In the side port of a gas spring, a seat is needed for a small filling valve. Depths count from the port's mouth: M6 thread to 10.5 mm, a 5 mm hole to 14 mm, then a 40° cone from 4.8 mm into a 4 mm reamed passage. The gas enters that passage through a 2 mm hole centred 18.6 mm deep. A closing plug reaches 6 mm in. The poppet, on the gas side, has a 1.0 mm stem with a 1.4 mm tip that must pass through, and seals by a 1.2 × 0.8 mm O-ring and a 2.1 mm collar, both on a 60° cone. The filling nozzle's pin must reach the stem. Peaks of 480 bar push the part outward with 600 N, and a toolroom must be able to remove it. 8,000 are needed a year.

Between the plug's end and the middle of the gas hole there is room for a 12 mm long body. Its M6 thread is 3.5 mm long and screws it down until its own 40° cone beds in the port's. Ahead of the cone a nose, 3.94 mm across and relieved to 3.8 mm at its tip, carries a 2.5 × 1 mm O-ring in a groove that leaves 0.75 mm for the cord, a 25% squeeze.

The gas end has a 60° seat, 3.2 mm wide, for the poppet. The 1.5 mm throat lets the 1.4 mm tip through and leaves 0.98 mm² round the stem.

From the outer end a 2.6 mm hole, 7.5 mm deep, gives the nozzle's pin its way in. A 2.5 mm hexagon is broached into its first 2.5 mm, and the hole below takes the chips. So small a socket would soon round out in soft metal, so I turn the body from tempered 42CrMo4 bar.

CAD program (CadQuery, mm):

```python
"""Valve body. Heights count from its nose, which lies 18.6 mm deep in the port, up toward the port's mouth."""

from math import cos, radians, tan
import cadquery as cq

LEAD_ANGLE = 20
HSS_POINT = 118
M6 = 6
THREAD_CHAMFER = 0.6
PASSAGE_D = 4  # reamed
VALVE_L, VALVE_THREAD = 12, 3.5
SHANK_R, VALVE_R, NOSE_R = 2.3, PASSAGE_D / 2 - 0.03, PASSAGE_D / 2 - 0.1
SHOULDER_Z = 3.4  # where the cone begins that it is screwed down on
VALVE_GROOVE_R, VALVE_GROOVE_Z, VALVE_GROOVE_W = 1.25, 1.7, 1.4
SEAT_D, SEAT_ANGLE, THROAT_D = 3.2, 60, 1.5
VALVE_KEY, PILOT_D, PILOT_DEPTH = 2.5, 2.6, 7.5  # socket for an ISO 2936 key
KEY_DEPTH = 2.5
LEAD = tan(radians(LEAD_ANGLE))


def point(d, angle):
    """Length of a drill's or countersink's point."""
    return d / 2 / tan(radians(angle / 2))


thread_z = VALVE_L - VALVE_THREAD
pilot_z = VALVE_L - PILOT_DEPTH

half = [
    # outside, from the nose up
    (SEAT_D / 2, 0),
    (NOSE_R, 0),
    (NOSE_R, VALVE_GROOVE_Z),
    (VALVE_GROOVE_R, VALVE_GROOVE_Z),
    (VALVE_GROOVE_R, VALVE_GROOVE_Z + VALVE_GROOVE_W),
    (VALVE_R, VALVE_GROOVE_Z + VALVE_GROOVE_W),
    (VALVE_R, SHOULDER_Z),
    (SHANK_R, SHOULDER_Z + (SHANK_R - VALVE_R) / LEAD),
    (SHANK_R, thread_z - (M6 / 2 - SHANK_R)),
    (M6 / 2, thread_z),
    (M6 / 2, VALVE_L - THREAD_CHAMFER),
    (M6 / 2 - THREAD_CHAMFER, VALVE_L),
    # bore, from the top down: pilot hole, throat, seat
    (PILOT_D / 2, VALVE_L),
    (PILOT_D / 2, pilot_z),
    (THROAT_D / 2, pilot_z - point(PILOT_D - THROAT_D, HSS_POINT)),
    (THROAT_D / 2, point(SEAT_D - THROAT_D, SEAT_ANGLE)),
]
valve = cq.Workplane("XZ").polyline(half).close().revolve(360, (0, 0, 0), (0, 1, 0))

key_socket = (
    cq.Workplane("XY", origin=(0, 0, VALVE_L))
    .polygon(6, VALVE_KEY / cos(radians(30)))
    .extrude(-KEY_DEPTH)
)

result = valve.cut(key_socket)
```
